Two levers of a scale cross one above the other, and the lower one has to hang from the upper. Both are 2.5 mm thick and stand on edge, 38.5° apart in plan. The upper has a notch open to the top, the lower a notch open to the bottom; both are 90° vees with a 1 mm root radius, and their roots are 25 mm apart in height. The connecting piece carries up to 245 N in tension. It must let both levers tilt by about 3° with very little friction, for ten years in damp air. A steel tray sits 6.8 mm above the upper root. Two per scale, 100,000 a year.

A flat ring round both levers carries the pull without any pin. I blank it from 1.5 mm C45, 12 × 35 mm, with a window 6 mm wide and 25.3 mm high. It stands square to the line midway between them, so each passes 19° askew. The edges then ride 0.15 mm up each round root, hence the extra 0.3 mm.

Each end is ground from both faces to a knife edge with a 0.2 mm land, which rocks in the notch with little friction. Even over the full 2.5 mm, 245 N on that land is 490 MPa, so the steel has to be hardened. The two sides, 3 × 1.5 mm each, see only 27 MPa. Bare C45 would rust in damp air, so the link is zinc plated after grinding, and baked straight afterwards, since plating can make hard steel brittle. The land will rub its zinc off, so the notches are greased.

The window's corners are rounded by 0.8 mm, which leaves 4.4 mm of straight edge; an askew lever takes about 3.2 mm. The link ends 5 mm above the upper root, clear of the tray.

The part in OpenSCAD (millimetres):

```openscad
// Link, upright along y: the upper lever's root is at y = 10, the lower lever's at y = -15.

$fn = 96;

STOUT = 1.5;
LINK_UP = 10;
LINK_DOWN = -15;
LINK_SEAT = 0.15;
LINK_HALF = 6;
LINK_END = 5;
LINK_SLOT = 6;
LINK_EDGE = 4.4;
LAND = 0.2;  // knife edges
BEVEL = 30;
SIDES = [1, -1];
eps = 0.01;

LINK_EDGES = [[LINK_DOWN - LINK_SEAT, -1], [LINK_UP + LINK_SEAT, 1]];

// An outline with rounded corners, from low to high along y.
module rounded(width, low, high, radius) {
    translate([0, (low + high) / 2])
        offset(r = radius)
            offset(delta = -radius)
                square([width, high - low], center = true);
}

// What is ground off both faces of a flat piece, for a knife edge along x with its metal toward way.
module bevels(y, way, width) {
    run = way * (STOUT - LAND) / 2 / tan(BEVEL);
    rotate([90, 0, 90])
        linear_extrude(height = width, center = true)
            for (s = SIDES)
                polygon([
                    [y, s * LAND / 2],
                    [y + run, s * STOUT / 2],
                    [y + run, s * (STOUT / 2 + eps)],
                    [y - way * eps, s * (STOUT / 2 + eps)],
                    [y - way * eps, s * LAND / 2]
                ]);
}

module link() {
    difference() {
        linear_extrude(height = STOUT, center = true)
            difference() {
                rounded(2 * LINK_HALF, LINK_DOWN - LINK_END, LINK_UP + LINK_END, 3);
                rounded(LINK_SLOT, LINK_DOWN - LINK_SEAT, LINK_UP + LINK_SEAT, (LINK_SLOT - LINK_EDGE) / 2);
            }
        for (edge = LINK_EDGES)
            bevels(edge[0], edge[1], LINK_EDGE);
    }
}

link();
```
